The curved wall of a hollow drum at the root of a heavy turning arm. It joins the arm's rear flange to its front plate.

Datum: the arm's axis of rotation.
- Flange and front plate are parallel and 74 mm apart. The front plate's round edge has a radius of 322.
- The wall is open on the beam's side. It ends 140 mm from the axis, where flat side plates 20 thick meet it.
- Bolt heads on the flange begin at a radius of 336. Current contacts inside reach out to 177.
- Together with the side plates and inner webs it carries about 50 kN m of bending, which reverses with every turn.
- The torch reaches the front plate's joint from inside and the flange's joint from outside.
- 20 are needed a year.

Reversing load makes the welds the weak point, so both long edges are prepared for full penetration instead of fillets. Each is bevelled 45 degrees down to a 2 mm root face. At the front plate the groove opens inward and at the flange outward, as the torch reaches them.

The outside radius is 322, flush with the front plate and 14 mm clear of the bolt heads. The wall is 20 mm thick, like the side plates that butt against its ends, so that load passes without a step.

It is a strip of S355, laser-cut and rolled through 232 degrees, about 1,260 mm long at mid-thickness. Rolling keeps it free of seams between its two ends, and no form tool is needed.

The model, in build123d:

```python
"""Drum shell. z is the arm's axis, with z = 0 on the flange's face, and +x points to the beam.

Welded to the front plate from inside, and then to the flange from outside.
"""

import math
from build123d import *

def sin(degrees):
    return math.sin(math.radians(degrees))


def cos(degrees):
    return math.cos(math.radians(degrees))


def tan(degrees):
    return math.tan(math.radians(degrees))


BED_T = 3
RING_H = 56
RING_PILOT = 3
BEVEL = 45
ROOT_FACE = 2
FLANGE_T = 30
FLANGE_BACK = RING_H - RING_PILOT + BED_T  # distances in front of the plate on which the arm turns
FLANGE_FRONT = FLANGE_BACK + FLANGE_T
DRUM_R, DRUM_T, DRUM_FRONT = 322, 20, 180
SKIN_T = 20
NECK_U = 140
DRUM_L, DRUM_RISE = DRUM_FRONT - SKIN_T - FLANGE_FRONT, (DRUM_T - ROOT_FACE) / tan(BEVEL)
DRUM_START = math.degrees(math.acos(NECK_U / DRUM_R))

inner = DRUM_R - DRUM_T
with BuildPart() as shell:
    with BuildSketch(Plane(origin=(0, 0, 0), x_dir=(cos(DRUM_START), sin(DRUM_START), 0), z_dir=(sin(DRUM_START), -cos(DRUM_START), 0))):
        Polygon((inner, 0), (inner + ROOT_FACE, 0), (DRUM_R, DRUM_RISE), (DRUM_R, DRUM_L), (DRUM_R - ROOT_FACE, DRUM_L), (inner, DRUM_L - DRUM_RISE), align=None)
    revolve(axis=Axis.Z, revolution_arc=360 - 2 * DRUM_START)

result = shell.part
```
